At the lower end of each thigh and shin of a small walking robot, a fork joins the limb's gearmotor to the next joint. Measured from the joint axis, with z up the limb and y outward from the motor's centre line, the 20 mm gearhead's face lies at z = 15, with an 8 mm pilot and two M2 threads at x = ±7. Its 4 mm shaft carries a bevel pinion whose hub ends at z = 10.5, and needs a 5.5 mm seat for a bush right behind it. The joint runs in two flanged 4 x 7 x 2.5 mm bearings; between their flanges, at y = 6.4 and -7.4, turn the next link's eye and a bevel wheel 14.5 mm across, whose toothed rim ends at y = -4.6, with a hub 7 mm across behind it. A 2.5 mm locating rod comes down at y = -12.1, and an angle sensor sits outside with two M1.6 screws 5 mm apart at z = 12. The wheel presses the inner bearing towards -y with up to 57 N. Twenty a year.

Bearings, bush and gearhead must all agree for the bevel gears to mesh, so one milled piece of 7075-T6 holds every seat, and the two bearing seats are reamed in line.

The cheeks are 2 mm thick and 10 wide. The outer one is straight. The inner one stands out at y = -8 beside the wheel's hub and steps in to -5.5 above it, where its full width lands on the 20 mm round plate. The wheel's 57 N bends it at the rib: 57 x 10.8 / 6.67 = 92 MPa, which 7075 bears easily.

The rib from cheek to cheek, z = 10.8 to 13, carries the bush 0.3 mm behind the pinion. It is hollowed beside the motor's two countersunk screws, and it backs the sensor's threads, which run deeper than the cheek.

A small lug takes the rod in a 2.52 mm bore, so the rod slides with hardly any play.

The part in CadQuery (millimetres):

```python
"""Leg fork."""

import cadquery as cq

THREAD_PITCH = {1.6: 0.35, 2: 0.4}
CLEARANCE = {1.6: 1.8, 2: 2.2}
SINK_D = 4.5                     # ISO 10642 M2
LEAD = 0.3                       # lead-in of seats and shaft ends
SLIP = 0.02
DOWEL_D = 2.5
FLANGED_D = 7
FLANGED_SEAT = FLANGED_D + SLIP      # room for retaining compound
MOTOR_BUSH_D = 5.5
PINION_BACK = 10.5
LEG_D = 20
LEG_PILOT_D = 8
LEG_SCREW_R = 7
POT_SCREW_AT, POT_SCREW_PITCH = 12, 5
CHEEK_R, CHEEK_T, FORK_FACE, FORK_T = 5, 2, 15, 2
FORK_OUT, FORK_IN, FORK_STEP_Y, FORK_STEP_Z = 7, -8, -5.5, 5.5      # inner faces of the cheeks, and the step in the inner one
FORK_RIB_Z, FORK_RIB_RELIEF = PINION_BACK + 0.3, 2.6      # the rib that carries the pinion's bush
LUG_Y = -14.2
LUG_SCREW_Y = -12.1


def level(z, y=0):
    return cq.Workplane("XY", origin=(0, y, z))


def seat(body, d, y, z, depth):
    """A reamed bore, down from z, with a lead-in."""
    return body.copyWorkplane(level(z, y)).cskHole(d, d + 2 * LEAD, 90, depth)


def tap_blind(body, d, plane, places, depth):
    """A thread of this depth in a hole that is drilled two pitches deeper."""
    pitch = THREAD_PITCH[d]
    thread = plane.pushPoints(places).circle(d / 2).extrude(depth)
    core = plane.pushPoints(places).circle((d - pitch) / 2).extrude(depth + 2 * pitch)
    return body.cut(thread).cut(core)


under, outer, inner, lug_r = FORK_FACE - FORK_T, FORK_OUT + CHEEK_T, FORK_IN - CHEEK_T, LUG_SCREW_Y - LUG_Y
leg_screws = [(k * LEG_SCREW_R, 0) for k in (-1, 1)]
sensor_screws = [(k * POT_SCREW_PITCH / 2, POT_SCREW_AT) for k in (-1, 1)]

# lug for the rod
lug = level(under, LUG_SCREW_Y / 2).slot2D(-LUG_SCREW_Y + 2 * lug_r, 2 * lug_r, 90).extrude(FORK_T)
plate = (
    level(under)
    .circle(LEG_D / 2)
    .extrude(FORK_T)
    .cut(level(under, outer).box(2 * LEG_D, LEG_D, FORK_T, centered=(True, False, False)))
    .union(lug)
    .edges("|Z")
    .edges(cq.selectors.BoxSelector((-lug_r - 1, -LEG_D / 2, under), (lug_r + 1, -LEG_D / 2 + 1, FORK_FACE)))
    .fillet(2.2)
)

# straight outer cheek, stepped inner cheek
outer_cheek = (
    cq.Workplane("YZ")
    .polyline([(FORK_OUT, 0), (outer, 0), (outer, under), (FORK_OUT, under)])
    .close()
    .extrude(CHEEK_R, both=True)
)
inner_cheek = (
    cq.Workplane("YZ")
    .polyline([
        (inner, 0),
        (FORK_IN, 0),
        (FORK_IN, FORK_STEP_Z),
        (FORK_STEP_Y, FORK_STEP_Z),
        (FORK_STEP_Y, under),
        (FORK_STEP_Y - CHEEK_T, under),
        (FORK_STEP_Y - CHEEK_T, FORK_STEP_Z + CHEEK_T),
        (inner, FORK_STEP_Z + CHEEK_T),
    ])
    .close()
    .extrude(CHEEK_R, both=True)
)

# rib from cheek to cheek, relieved for the motor's screws
rib = (
    level(FORK_RIB_Z, (FORK_STEP_Y + FORK_OUT) / 2)
    .rect(2 * CHEEK_R, FORK_OUT - FORK_STEP_Y)
    .extrude(under - FORK_RIB_Z)
    .cut(level(FORK_RIB_Z).pushPoints(leg_screws).circle(FORK_RIB_RELIEF).extrude(under - FORK_RIB_Z))
)

fork = plate.union(outer_cheek).union(inner_cheek).union(rib)
for y in (outer, FORK_IN):
    fork = fork.union(cq.Workplane("XZ", origin=(0, y, 0)).circle(CHEEK_R).extrude(CHEEK_T))
fork = (
    fork.copyWorkplane(cq.Workplane("XZ", origin=(0, inner, 0)))
    .hole(FLANGED_SEAT)
    .edges("%CIRCLE")
    .filter(lambda e: abs(e.radius() - FLANGED_SEAT / 2) < 1e-4)
    .chamfer(LEAD)
)

fork = seat(fork, LEG_PILOT_D, 0, FORK_FACE, FORK_T)      # 20 mm gearhead face
fork = seat(fork, MOTOR_BUSH_D, 0, under, under - FORK_RIB_Z)
fork = seat(fork, DOWEL_D + SLIP, LUG_SCREW_Y, FORK_FACE, FORK_T)

# leg screws, sunk from below
below = cq.Workplane(cq.Plane(origin=(0, 0, under), xDir=(1, 0, 0), normal=(0, 0, -1)))
fork = fork.copyWorkplane(below).pushPoints(leg_screws).cskHole(CLEARANCE[2], SINK_D, 90, FORK_T)

fork = tap_blind(fork, 1.6, cq.Workplane("XZ", origin=(0, outer, 0)), sensor_screws, 2.6)

result = fork
```
